- One of two upright side plates that join a lifting arm to its swinging hub. Inner faces 106 mm apart.
- Datum: the hub's axis and the top of the fixed pillar below.
- Hub: 180 mm across, from 6 to 176 mm up; the plate is welded to it.
- Arm: clamped between the plates by four M16 bolts at 110 kN each, 268 and 436 mm out, 251 and 421 mm up. The holes need clearance, since friction carries the load.
- A fixed peg, 14 mm high, sweeps below at 123 mm radius.
- A hoist fills the space nearer than 160 mm to the axis, from 250 mm up.
- Cross webs will be welded between the pair, along their edges.
- Worst load, with a snagged hook: 9 kNm of bending per plate at the hub.
- 400 a year, painted, indoors.

The plate has to step forward and up, from a hub below the hoist to an arm in front of it. One laser-cut profile in 10 mm S355 does that without a joint in the bend.

At the hub it is 154 mm high, from 16 to 170 mm. The lower edge clears the peg by 2 mm. Bending there is 9 kNm / 39.5 cm³ = 228 MPa in the rare worst case, before the webs help, and S355 has 355.

The upright part runs from 238 to 468 mm out, which leaves 30 mm or more from each bolt to an edge for its washer. The inner corner, where the stress crowds, has a 30 mm radius. The underside rises at 16° towards the front, where the depth isn't needed, with 70 mm bends so that a web can be rolled to it.

The bolt holes are 17.5 mm. The laser cuts them to 14 mm, and they are drilled out through both plates after welding, so that the pair lines up; the model shows them finished.

Paint would creep under the bolts' 110 kN and loosen their grip: the bolts stretch by only 0.4 mm or so, and 0.1 mm of creep in all would take a quarter of that. So the clamped faces are masked before painting and stay bare: on the inner face a strip 36 mm wide along each upright pair of holes, from 229 to 443 mm up, and on the outer face a 34 mm circle round each hole. That is 2 mm more all round than the arm's shims and the washers cover, and this rim is touched up once the bolts are tight. The arm's designer is asked to keep paint off the 32 x 45 mm ends of its four blocks too, since they are clamped in the same joint.

CAD program (build123d, mm):

```python
"""Cheek, drawn lying flat: x runs out from the hub's axis, y up from the pillar's top, z through the thickness."""

import math
from build123d import *

def tan(degrees):
    return math.tan(math.radians(degrees))


ARM_Z = 2592  # centre line of the inner arm
CLEAR = {2: 2.4, 3: 3.4, 4: 4.5, 5: 5.5, 6: 6.6, 8: 9, 10: 11, 12: 13.5, 16: 17.5, 20: 22}
PILLAR_TOP = 2256
HUB_D = 180
CHEEK_T, CHEEK_BOTTOM, CHEEK_RUN, CHEEK_TOP = 10, 16, 170, 468
CHEEK_BACK, CHEEK_FRONT, CHEEK_HEEL, CHEEK_THROAT, CHEEK_CORNER = 238, 468, 70, 30, 20
CHEEK_KNEE, CHEEK_SLOPE = 220, 16  # from here the underside rises to the heel
BOLT_X, BOLT_Z, BOLT_M = (268, 436), 85, 16
BLOCK_L = 102
SHIM_T = 0.5
SHIMS = 4
CHEEK_GAP = BLOCK_L + 2 * SHIMS * SHIM_T
CUT = Mode.SUBTRACT


def outline(*corners, plane=Plane.XY):
    """A sketch through corners (x, y), or (x, y, radius) where the corner is rounded."""
    with BuildSketch() as sketch:
        Polygon(*[c[:2] for c in corners], align=None)
        for x, y, radius in (c for c in corners if len(c) == 3):
            fillet(sketch.vertices().sort_by_distance((x, y, 0))[0], radius)
    return plane * sketch.sketch


CHEEK_ROOT = math.sqrt(HUB_D ** 2 - CHEEK_GAP ** 2) / 2  # where a cheek's inner face meets the hub

with BuildPart() as cheek:
    with BuildSketch():
        add(outline((CHEEK_ROOT, CHEEK_BOTTOM), (CHEEK_KNEE, CHEEK_BOTTOM, CHEEK_HEEL), (CHEEK_FRONT, CHEEK_BOTTOM + (CHEEK_FRONT - CHEEK_KNEE) * tan(CHEEK_SLOPE), CHEEK_HEEL),
                    (CHEEK_FRONT, CHEEK_TOP, CHEEK_CORNER), (CHEEK_BACK, CHEEK_TOP, CHEEK_CORNER), (CHEEK_BACK, CHEEK_RUN, CHEEK_THROAT), (CHEEK_ROOT, CHEEK_RUN)))
        with Locations(*[(x, ARM_Z - PILLAR_TOP + z) for x in BOLT_X for z in (-BOLT_Z, BOLT_Z)]):
            Circle(CLEAR[BOLT_M] / 2, mode=CUT)  # as finished: lasered to 14, drilled out through both cheeks after welding
    extrude(amount=CHEEK_T)
    # Masked before painting: inside, strips 36 wide along each upright pair of holes, y from 229 to 443; outside, 34 circles round the holes

result = cheek.part
```
